This part closes a servo motor's rear and carries its rear bearing, brake and two connectors. From its front joint face (z rearward, y up), a 104.96 mm housing spigot enters 5.5 mm, with a 4 mm dowel at (31, −49.5) and four 180 mm long M5 tie screws at radius 56.5 mm, 32° above and below horizontal. An 88 mm flywheel turns at z 29 to 41 inside a 102.7 mm lead guard seated at z 46; a floating 35 × 11 mm bearing starts at z 74, followed by a 2.5 mm wave spring, and brings 191 N radially. Behind the bearing, from z 85, the shaft's 24 mm brake driver passes through to the brake. Friction parts 96 mm across start at z 91; the brake's 97.95 mm pilot enters from z 111, where M5 screws sit at (±51.5, ±15.5). Connectors 31 mm square sit at x ±20, y 63, z 66, each on four M3 screws 25 mm apart; leads run forward and rearward. It needs IP65, an earth point and a leak-test port; 5,000 yearly.

One wall has to separate the flywheel from the brake and hold the bearing between them. I make it 4.5 mm thick, with a 45 mm bearing hub on four ribs.

The flywheel's chamber opens forward, while the lead ducts and screw channels open rearward and run into it. A356 is therefore cast in a gravity die round one sand core, which also yields as the metal shrinks.

The 105 mm register and 35.01 mm bearing seat are bored in one holding, so the shaft runs true. An O-ring groove in the seat lets a ring stop the floating bearing from creeping. The tie screws seat at z 13, in channels that admit them and their key from behind.

On top, the connector seat is milled flat. Shoulders beneath it reach down to y 53, which keeps the M3 holes blind and watertight. A rib between the two ducts carries the earth screw, and an M6 side port serves the leak test.

CAD program (build123d, mm):

```python
"""Rear shield."""

from math import cos, hypot, radians, sin, tan
from build123d import *

REAR_AT = 189
REAR_END = 300
STOCK = 1.1  # on the machined faces of the shields
LEAD_IN = 0.5
EDGE_BREAK = 0.3  # on the cut edges that a hand meets
FLANGE = 116
FLANGE_CORNERS = 150
HALF, RECESS_AT, RECESS_R, LOBE_R = 57, 38, 8, 4
SIDE_GROOVES, SIDE_GROOVE_W, SIDE_GROOVE_V, SIDE_GROOVE_R = (15, 21, 27), 4.8, 2.3, 2.3
TOP_GROOVE_AT, TOP_GROOVE_W, TOP_GROOVE_DEPTH = 27, 8, 2
REGISTER_D = 105
REGISTER_DEPTH = 6
O_GROOVE_W = 2.1
TIE_R = 56.5
TIE_ANGLES = (32, 148, 212, 328)
TIE_HOLE = 5.5
TIE_SPOT_D = 9.2
DOWEL_AT = (31, -49.5)
DOWEL_DEPTH = 5.5
DOWEL_WAY = 4.3
REAR_L = REAR_END - REAR_AT
PARTING, REAR_DRAFT, CORE_DRAFT = 79, 0.6, 1.1
SEAT_AT, SEAT_H, SEAT_WALL, SEAT_BLEND = 46, 63, 5, 2
PAD_HALF, PAD_BEVEL = 27, 1.7
PLUG_AT, PLUG_D, PLUG_SEAT_D, PLUG_SEAT_X = 77, 6, 11.5, 55
PLUG_L, PLUG_PAD_W, PLUG_PAD_AT = 8, 12, 46.5  # it closes a port for the leak test
CHAMBER_D, WALL_T, TIE_SEAT, CHANNEL_END = 101, 4.5, 13, 11
GUARD_D = 103
GUARD_AT = 23
GUARD_L = 23
CHANNEL_W, CHANNEL_FROM, WIRE_CHANNEL_R, WIRE_CHANNEL_ANGLES = 9.6, 45.5, 54.5, (58, 122, 238, 302)
DUCT_IN, DUCT_OUT, DUCT_RIB_END, EARTH_SEAT_W = 4.5, 34.3, 101, 10
SHOULDER_AT, SHOULDER_HALF, SHOULDER_END = 53, 8.8, 83  # under the connectors' screws
REAR_HUB_D, REAR_HUB_AT, REAR_HUB_BORE, REAR_RIB_W = 45, 73, 28, 4
EARTH_AT = (0, 53)
EARTH_D = 4
EARTH_L = 8
LUG_REACH = 9
PORT_X, PORT_AT, PORT_D = 20, 255, 20
BASE_SCREWS = 25
BASE_SCREW_D = 3
BASE_THREAD = 6
REAR_BEARING, REAR_BEARING_AT = (15, 35, 11), 263  # 6202-2Z
REAR_SEAT_PLAY = 0.01
CREEP_GROOVE_D = 37.4
WAVE_GAP = 2.5
POLE_AT = 297
WALL_FACE = 279.5
PILOT_D = 98
BRAKE_ROOM_D = 97
BODY_SCREW_AT = (51.5, 15.5)
BODY_SCREW_D = 5
BODY_THREAD = 14
PITCH = {3: 0.5, 4: 0.7, 5: 0.8, 6: 1, 8: 1.25}


def polar(r, angle):
    return r * cos(radians(angle)), r * sin(radians(angle))


def slope(length, draft):
    return length * tan(radians(draft))


def four(x, y):
    return [(x, y), (-x, y), (-x, -y), (x, -y)]


def turned(corners, angle):
    c, s = polar(1, angle)
    return [(x * c - y * s, x * s + y * c, *r) for x, y, *r in corners]


def below(corners):
    """The mirror image of an upper right quarter, under the x axis."""
    return [(x, -y, *r) for x, y, *r in reversed(corners)]


def both_sides(corners):
    """The whole outline from its right half, which runs upward."""
    return corners + [(-x, y, *r) for x, y, *r in reversed(corners)]


def grown(corners, by, least=0.4):
    """The counter-clockwise outline moved outward; outer radii grow with it and inner ones shrink."""
    result = []
    for before, (x, y, *r), after in zip(corners[-1:] + corners, corners, corners[1:] + corners[:1]):
        a, b = Vector(x - before[0], y - before[1]).normalized(), Vector(after[0] - x, after[1] - y).normalized()
        step = Vector(a.Y + b.Y, -a.X - b.X) * (by / (1 + a.dot(b)))
        result.append((x + step.X, y + step.Y, *(max(v + (by if a.cross(b).Z > 0 else -by), least) for v in r)))
    return result


def shape(corners, plane=Plane.XY):
    """The face inside an outline, with its corners rounded."""
    with BuildSketch(plane) as face:
        Polygon(*[c[:2] for c in corners], align=None)
        for radius in sorted({c[2] for c in corners if len(c) > 2}):
            spots = [c[:2] for c in corners if c[2:] == (radius,)]
            fillet([v for v in face.vertices() if any(hypot(v.X - x, v.Y - y) < 1e-5 for x, y in spots)], radius)
    return face.sketch


def drafted(corners, start, end, angle):
    """A prism that has this outline at z = start and narrows toward z = end."""
    way = (0, 0, 1 if end > start else -1)
    with BuildPart() as prism:
        extrude(shape(corners, Plane.XY.offset(start)), abs(end - start), dir=way)
        draft(prism.faces().filter_by(Plane.XY, reverse=True), Plane((0, 0, start), z_dir=way), angle)
    return prism.part


def ring_section(inner, outer, z0, z1, edge=0):
    """The section of a ring between two diameters, with chamfered edges."""
    a, b, e = inner / 2, outer / 2, edge
    if not edge:
        return shape([(a, z0), (b, z0), (b, z1), (a, z1)], Plane.XZ)
    return shape([(a + e, z0), (b - e, z0), (b, z0 + e), (b, z1 - e), (b - e, z1), (a + e, z1), (a, z1 - e), (a, z0 + e)], Plane.XZ)


def drilled_section(d, depth, cone=140):
    """A drilled hole from z = 0 to depth, with the drill's point beyond."""
    return [(0, 0), (d / 2, 0), (d / 2, depth), (0, depth + d / 2 / tan(radians(cone / 2)))]


def tap_drill(d):
    return round(d - PITCH[d] + 0.01, 1)


def drill_depth(d, thread):
    return thread + 3 * PITCH[d]


def tapped_hole(d, thread):
    """A blind tapped hole with a chamfered mouth, from z = 0 toward +z."""
    core, mouth = tap_drill(d) / 2, d / 2 + 0.2
    with BuildPart() as hole:
        revolve(shape([(0, 0), (mouth, 0), (d / 2, 0.2), (d / 2, thread), (core, thread), *drilled_section(2 * core, drill_depth(d, thread))[2:]], Plane.XZ), Axis.Z)
    return hole.part


def dowel_hole(d):
    with BuildPart() as hole:
        revolve(shape([(0, 0), (d / 2 + 0.3, 0), (d / 2, 0.3), *drilled_section(d, DOWEL_DEPTH + 0.6)[2:]], Plane.XZ), Axis.Z)
    return hole.part


def from_rear(z):
    """A place on a rear face, looking forward."""
    return Location((0, 0, z), (180, 0, 0))


def outer_edges(builder, z):
    """The outline of the faces that lie square to the axis at z."""
    faces = builder.faces().filter_by(Plane.XY).filter_by_position(Axis.Z, z - 0.01, z + 0.01)
    return [edge for face in faces for edge in face.outer_wire().edges()]


def side_grooves():
    half = SIDE_GROOVE_W / 2
    return [c for y in SIDE_GROOVES for c in ((HALF, y - half, 0.6), (HALF - SIDE_GROOVE_V, y, SIDE_GROOVE_R), (HALF, y + half, 0.6))]


def top_lobe():
    far, near, floor = TOP_GROOVE_AT + TOP_GROOVE_W / 2, TOP_GROOVE_AT - TOP_GROOVE_W / 2, HALF - TOP_GROOVE_DEPTH
    return [(RECESS_AT, RECESS_AT, RECESS_R), (RECESS_AT, HALF, LOBE_R), (far, HALF, 1), (far - TOP_GROOVE_DEPTH, floor, 3), (near + TOP_GROOVE_DEPTH, floor, 3), (near, HALF, 1)]


def housing_outline():
    quarter = [*side_grooves(), (HALF, RECESS_AT, LOBE_R), *top_lobe()]
    return both_sides(below(quarter) + quarter)


def seat_outline(side):
    """The rear shield's section through the connector seat."""
    seat = [(RECESS_AT, RECESS_AT, RECESS_R), (RECESS_AT, SEAT_H + STOCK - 0.4, 1)]
    return both_sides(below(side + top_lobe()) + side + seat)


def tie_places():
    return [polar(TIE_R, angle) for angle in TIE_ANGLES]


def register(face, way):
    """The turned recess that takes a spigot of the housing, from outside: (radius, z); way points into the shield."""
    r, depth = REGISTER_D / 2, REGISTER_DEPTH
    return [(r + 0.8, face - way), (r, face + way), (r, face + way * depth), (r - 4, face + way * depth)]


def joint_section(face, way):
    """What turning takes off a shield's joint face."""
    inner = register(face, way)
    return shape([(FLANGE_CORNERS / 2, face - 2 * way), (FLANGE_CORNERS / 2, face), (REGISTER_D / 2 + 0.4, face), *inner[1:], (inner[-1][0], face - 2 * way)], Plane.XZ)


WALL_BACK = WALL_FACE - REAR_AT
WALL_FRONT = WALL_BACK - WALL_T
SPRING_SEAT = REAR_BEARING_AT + REAR_BEARING[2] + WAVE_GAP - REAR_AT
CREEP_AT = REAR_BEARING_AT + REAR_BEARING[2] / 2 - REAR_AT
PLUG_X = -PLUG_SEAT_X


def rear_chamber():
    """The flywheel's room, with the bearing hub and its ribs."""
    mouth, r, bearing = REGISTER_D / 2 - STOCK, CHAMBER_D / 2, REAR_BEARING[1] / 2 - STOCK
    with BuildPart() as chamber:
        revolve(shape([(0, -STOCK), (mouth + 0.2, -STOCK), (mouth - 0.2, REGISTER_DEPTH - STOCK), (r, REGISTER_DEPTH - STOCK),
                       (r - slope(WALL_FRONT - REGISTER_DEPTH, CORE_DRAFT), WALL_FRONT, 2), (REAR_HUB_D / 2 + 0.7, WALL_FRONT, 2), (REAR_HUB_D / 2, REAR_HUB_AT, 1),
                       (bearing + 0.3, REAR_HUB_AT), (bearing - 0.35, SPRING_SEAT - STOCK, 0.8), (0, SPRING_SEAT - STOCK)], Plane.XZ), Axis.Z)
        for angle in range(45, 360, 90):
            top, width = REAR_HUB_AT + 4, REAR_RIB_W / 2
            with BuildSketch(Plane.YZ.rotated((0, 0, angle)).offset(REAR_HUB_D / 2 - 1)):
                add(shape([(-width, top, 1), (width, top, 1), (width + 0.6, WALL_FRONT + 1), (-width - 0.6, WALL_FRONT + 1)]))
            extrude(amount=r, mode=Mode.SUBTRACT)
        # The pad for the side screw
        pad = [(x - PLUG_PAD_AT - 4.7, y, 2) for x, y in four(5, PLUG_PAD_W / 2 + 0.3)]
        add(drafted(pad, WALL_FRONT + 1, PLUG_AT - PLUG_PAD_W / 2, 2), mode=Mode.SUBTRACT)
    return chamber.part


def channel_outline(r, angle):
    """A channel in a lobe, for a tie screw or for leads."""
    half = CHANNEL_W / 2
    return turned([(CHANNEL_FROM - 1, -half, 1.5), (r + half, -half, half - 0.2), (r + half, half, half - 0.2), (CHANNEL_FROM - 1, half, 1.5)], angle)


def duct_outline():
    top = SEAT_H - SEAT_WALL + 0.6
    return [(DUCT_IN, CHANNEL_FROM - 1, 1.5), (DUCT_OUT - 10, 39, 1.5), (DUCT_OUT + 0.5, CHANNEL_FROM - 2, 2), (DUCT_OUT + 0.5, top, 1.6), (DUCT_IN, top, 1.6)]


def rear_core():
    """All that one sand core forms: the chamber, eight channels in the lobes, and the ducts."""
    end = REAR_L + STOCK
    with BuildPart() as core:
        add(rear_chamber())
        for r, angles, floor in ((TIE_R, TIE_ANGLES, TIE_SEAT + STOCK), (WIRE_CHANNEL_R, WIRE_CHANNEL_ANGLES, CHANNEL_END)):
            for angle in angles:
                extrude(shape(channel_outline(r, angle), Plane.XY.offset(floor)), end - floor)
        # Two ducts under the connectors; the rib between them carries the earth screw
        duct = drafted(duct_outline(), end, SEAT_AT + SEAT_WALL, REAR_DRAFT)
        add([duct, duct.mirror(Plane.YZ)])
        top = SEAT_H - SEAT_WALL + 0.3
        add(drafted([(-DUCT_IN - 4, CHANNEL_FROM - 2, 1.5), (DUCT_IN + 4, CHANNEL_FROM - 2, 1.5), (DUCT_IN + 4, top, 1.5), (-DUCT_IN - 4, top, 1.5)], end, DUCT_RIB_END + STOCK, 3))
        # Shoulders beside the ports keep the screw holes blind
        inner, outer = PORT_X - SHOULDER_HALF, PORT_X + SHOULDER_HALF
        for left, right in ((-RECESS_AT + 1, -outer), (-inner, inner), (outer, RECESS_AT - 1)):
            shoulder = [(left, SHOULDER_AT, 1.5), (right, SHOULDER_AT, 1.5), (right, SEAT_H - 2, 1.5), (left, SEAT_H - 2, 1.5)]
            add(drafted(shoulder, SEAT_AT + SEAT_WALL - 1, SHOULDER_END, 1), mode=Mode.SUBTRACT)
    return core.part


def band_outline(z):
    """The plain band behind the parting, at z."""
    padded = [(HALF, PAD_HALF, 3), (HALF - PAD_BEVEL, RECESS_AT, LOBE_R)]
    return grown(seat_outline(padded), slope(2 * PARTING - z, REAR_DRAFT))


def rear_shield_casting():
    end, swell = REAR_L + STOCK, slope(PARTING, REAR_DRAFT)
    grooved = [*side_grooves(), (HALF, RECESS_AT, LOBE_R)]
    with BuildPart() as casting:
        add(drafted(grown(housing_outline(), slope(SEAT_AT, REAR_DRAFT)), SEAT_AT, -STOCK, REAR_DRAFT))
        add(drafted(grown(seat_outline(grooved), swell), PARTING, SEAT_AT, REAR_DRAFT))
        add(drafted(band_outline(PARTING), PARTING, end, REAR_DRAFT))
        # The seat's foot is blended, and the top grooves run out into it
        roof = HALF + slope(SEAT_AT, REAR_DRAFT)
        foot = [(roof - 2.5, SEAT_AT - 7), (roof - 0.3, SEAT_AT - 4), (roof + 0.1, SEAT_AT - 0.1, SEAT_BLEND), (roof + 4, SEAT_AT + 0.3), (roof - 2.5, SEAT_AT + 0.3)]
        extrude(shape(foot, Plane.YZ), RECESS_AT - LOBE_R - 0.5, both=True)
        add(rear_core(), mode=Mode.SUBTRACT)
        room = BRAKE_ROOM_D / 2 - STOCK
        revolve(shape([(0, WALL_BACK + STOCK), (room - 0.4, WALL_BACK + STOCK, 1), (room + 0.3, end), (0, end)], Plane.XZ), Axis.Z, mode=Mode.SUBTRACT)
    return casting.part


def rear_bearing_bore():
    """From the hub's end to the rear: (radius, z)."""
    r = (REAR_BEARING[1] + REAR_SEAT_PLAY) / 2
    return [(r + LEAD_IN, REAR_HUB_AT), (r, REAR_HUB_AT + LEAD_IN), (r, SPRING_SEAT), (REAR_HUB_BORE / 2, SPRING_SEAT)]


def guard_seat():
    """From the register inward: (radius, z)."""
    r, end = GUARD_D / 2, GUARD_AT + GUARD_L
    return [(r + LEAD_IN, REGISTER_DEPTH), (r, REGISTER_DEPTH + LEAD_IN), (r, end), (r - 3, end)]


def brake_room():
    """From the rear face inward: (radius, z)."""
    r, seat = PILOT_D / 2, POLE_AT - REAR_AT - 1
    return [(r + LEAD_IN, REAR_L), (r, REAR_L - LEAD_IN), (r, seat), (BRAKE_ROOM_D / 2, seat), (BRAKE_ROOM_D / 2, WALL_BACK), (REAR_HUB_BORE / 2, WALL_BACK)]


def seat_top():
    """(x, z) round the faced connector seat, which is widest at the parting."""
    return both_sides([(RECESS_AT + slope(PARTING - abs(z - PARTING), REAR_DRAFT), z) for z in (SEAT_AT, PARTING, REAR_L)])


def port_screws():
    """(x, z) of the connectors' screws on the seat."""
    return [(side * PORT_X + x, PORT_AT - REAR_AT + z) for side in (-1, 1) for x, z in four(BASE_SCREWS / 2, BASE_SCREWS / 2)]


with BuildPart() as shield:
    add(rear_shield_casting())
    revolve(joint_section(0, 1), Axis.Z, mode=Mode.SUBTRACT)
    revolve(shape([(0, REGISTER_DEPTH), *guard_seat(), (0, GUARD_AT + GUARD_L)], Plane.XZ), Axis.Z, mode=Mode.SUBTRACT)
    revolve(shape([(0, REAR_HUB_AT), *rear_bearing_bore(), *brake_room()[::-1], (FLANGE_CORNERS / 2 + 5, REAR_L), (FLANGE_CORNERS / 2 + 5, REAR_L + 2), (0, REAR_L + 2)], Plane.XZ), Axis.Z, mode=Mode.SUBTRACT)
    revolve(ring_section(0, CREEP_GROOVE_D, CREEP_AT - O_GROOVE_W / 2, CREEP_AT + O_GROOVE_W / 2), Axis.Z, mode=Mode.SUBTRACT)
    with BuildSketch(), Locations(*tie_places()):
        Circle(TIE_HOLE / 2)
    extrude(amount=TIE_SEAT, mode=Mode.SUBTRACT)
    with BuildSketch(Plane.XY.offset(TIE_SEAT)), Locations(*tie_places()):
        Circle(TIE_SPOT_D / 2)
    extrude(amount=2 * STOCK, mode=Mode.SUBTRACT)
    with BuildSketch(Plane.XY.offset(DUCT_RIB_END)), Locations(EARTH_AT):
        SlotCenterToCenter(2 * LUG_REACH, EARTH_SEAT_W)
    extrude(amount=REAR_L - DUCT_RIB_END, mode=Mode.SUBTRACT)
    with Locations(DOWEL_AT):
        add(dowel_hole(DOWEL_WAY), mode=Mode.SUBTRACT)
    with Locations(*four(*BODY_SCREW_AT)), Locations(from_rear(REAR_L)):
        add(tapped_hole(BODY_SCREW_D, BODY_THREAD), mode=Mode.SUBTRACT)
    with Locations(EARTH_AT), Locations(from_rear(DUCT_RIB_END)):
        add(tapped_hole(EARTH_D, EARTH_L + 1), mode=Mode.SUBTRACT)
    chamfer(outer_edges(shield, 0) + outer_edges(shield, REAR_L), EDGE_BREAK)
    # Connector seat, faced and chamfered all round
    seat = Plane.XZ.offset(-SEAT_H)
    with BuildPart(mode=Mode.SUBTRACT):
        with BuildSketch(seat.offset(2 * EDGE_BREAK)), Locations((0, REAR_L / 2)):
            Rectangle(FLANGE, 2 * REAR_L)
        extrude(amount=-2 * STOCK)
        extrude(shape(grown(seat_top(), EDGE_BREAK), seat.offset(2 * EDGE_BREAK)), -2 * EDGE_BREAK, taper=45, mode=Mode.SUBTRACT)
    with BuildSketch(seat), Locations(*[(side * PORT_X, PORT_AT - REAR_AT) for side in (-1, 1)]):
        Circle(PORT_D / 2)
    extrude(amount=SEAT_H - SHOULDER_AT, mode=Mode.SUBTRACT)
    with Locations(seat), Locations(*port_screws()):
        add(tapped_hole(BASE_SCREW_D, BASE_THREAD), mode=Mode.SUBTRACT)
    # Side screw
    side = Plane((PLUG_X, 0, PLUG_AT), z_dir=(-1, 0, 0))
    with BuildSketch(side):
        Circle(PLUG_SEAT_D / 2)
    extrude(amount=4, mode=Mode.SUBTRACT)
    with BuildSketch(side):
        Circle(PLUG_D / 2)
    extrude(amount=-2 * PLUG_L, mode=Mode.SUBTRACT)

result = shield.part
```
